The last pinion in a micro servo's reduction drives the output gear, so it carries the highest tooth load of any pinion in the train. Heights are from its lower end.

- It turns freely on a fixed, hardened 1.0 mm pin, at up to 435 rpm, in grease.
- It stands on another pinion at 0. A fixed face lies at 5.0 mm; keep some end float.
- Output gear: 29 teeth, module 0.3, 20 degrees, profile shift −0.38, tip diameter 9.07 mm, at 5.6 mm centres, from 1.75 to 4.80 mm. It should turn at 120 rpm.
- A wheel 1.5 mm thick, between 0.05 and 1.55 mm, drives it with 0.1 N·m. The wheel is a separate piece, and its hole will be made to suit.
- Tooth force 72 N at stall, both ways.
- Yearly need: 50,000.

The teeth carry 72 N on a 3.05 mm face, so the pinion is phosphor bronze, which is stronger than brass. Eight teeth give the ratio of 3.6. A profile shift of 0.55 is just above the 0.53 that avoids undercut, and leaves a root circle of 1.98 mm with 0.47 mm of metal over the bore.

The teeth are hobbed from end to end, since a hob could not run out beside a larger wheel. Over the lowest 1.55 mm they are turned down from 3.24 to 2.62 mm. What remains of them is a ready-made spline for the wheel, and the step is the shoulder that it is pressed against.

Pressing the wheel on closes the bore a little. I therefore broach it to 1.04 mm, which leaves running play on the 1.0 mm pin after the press.

At 4.9 mm long the pinion covers the output gear's whole face and keeps 0.1 mm of end float.

CAD program (CadQuery, mm):

```python
"""Third pinion."""

from math import acos, cos, pi, radians, sin, tan
import cadquery as cq

DECK_TOP = 15.5
MODULE, PRESSURE_ANGLE = 0.3, 20
COUNT, SHIFT, TIP_D = 8, 0.55, 3.24
BACKLASH = 0.01  # off each gear's teeth
FACE_1, FACE_2, FACE_3, FACE_4, WHEEL_GAP, FOOT, END_FLOAT = 0.5, 0.7, 1.5, 3.05, 0.2, 0.05, 0.1
WHEEL_1_Z = DECK_TOP + WHEEL_GAP - FOOT
WHEEL_2_Z = WHEEL_1_Z + FACE_1 + WHEEL_GAP
WHEEL_3_Z = WHEEL_2_Z + FACE_2 + WHEEL_GAP
OUTPUT_Z = WHEEL_3_Z + FACE_3 + WHEEL_GAP
BUSH_Z = OUTPUT_Z + FACE_4 + WHEEL_GAP
LARGE_BORE = 2.6
PRESS = 0.02
PIN_D = 1.0
RUNNING_PLAY = 0.02
CLOSURE = 0.02  # a pinion's bore is broached so much larger, since it closes as its wheel is pressed on

z, top, seat_top = WHEEL_3_Z - FOOT, BUSH_Z - END_FLOAT, WHEEL_3_Z + FACE_3
seat_d, bore = LARGE_BORE + PRESS, PIN_D + RUNNING_PLAY + CLOSURE


def half_tooth(r):
    """Half the angle that a tooth takes up at this radius."""
    angle, pitch_r = radians(PRESSURE_ANGLE), MODULE * COUNT / 2
    thickness, slope = MODULE * (pi / 2 + 2 * SHIFT * tan(angle)) - BACKLASH, acos(min(pitch_r * cos(angle) / r, 1))
    return thickness / (2 * pitch_r) + tan(angle) - angle - tan(slope) + slope


def polar(r, at):
    return r * cos(at), r * sin(at)


def toothed_outline():
    """Involute teeth, the first on +x."""
    base_r, root_r, tip_r = MODULE * COUNT / 2 * cos(radians(PRESSURE_ANGLE)), MODULE * (COUNT - 2.5 + 2 * SHIFT) / 2, TIP_D / 2
    foot_r, step = max(base_r, root_r), 2 * pi / COUNT
    mid_r = (foot_r + tip_r) / 2

    def flank(r, tooth, side):
        return polar(r, tooth * step + side * half_tooth(r))

    outline = cq.Workplane("XY").moveTo(*flank(root_r, 0, -1))
    for k in range(COUNT):
        if foot_r > root_r:
            outline = outline.lineTo(*flank(foot_r, k, -1))
        outline = (
            outline.threePointArc(flank(mid_r, k, -1), flank(tip_r, k, -1))
            .threePointArc(polar(tip_r, k * step), flank(tip_r, k, 1))
            .threePointArc(flank(mid_r, k, 1), flank(foot_r, k, 1))
        )
        if foot_r > root_r:
            outline = outline.lineTo(*flank(root_r, k, 1))
        outline = outline.threePointArc(polar(root_r, (k + 0.5) * step), flank(root_r, k + 1, -1))
    return outline.close()


seat_r, seat_l, length = seat_d / 2, seat_top - z, top - z
seat = (
    cq.Workplane("XZ")
    .polyline([(seat_r - FOOT, 0), (TIP_D, 0), (TIP_D, seat_l), (seat_r, seat_l), (seat_r, FOOT)])
    .close()
    .revolve(360, (0, 0), (0, 1))
)

result = toothed_outline().moveTo(0, 0).circle(bore / 2).extrude(length).cut(seat)
```
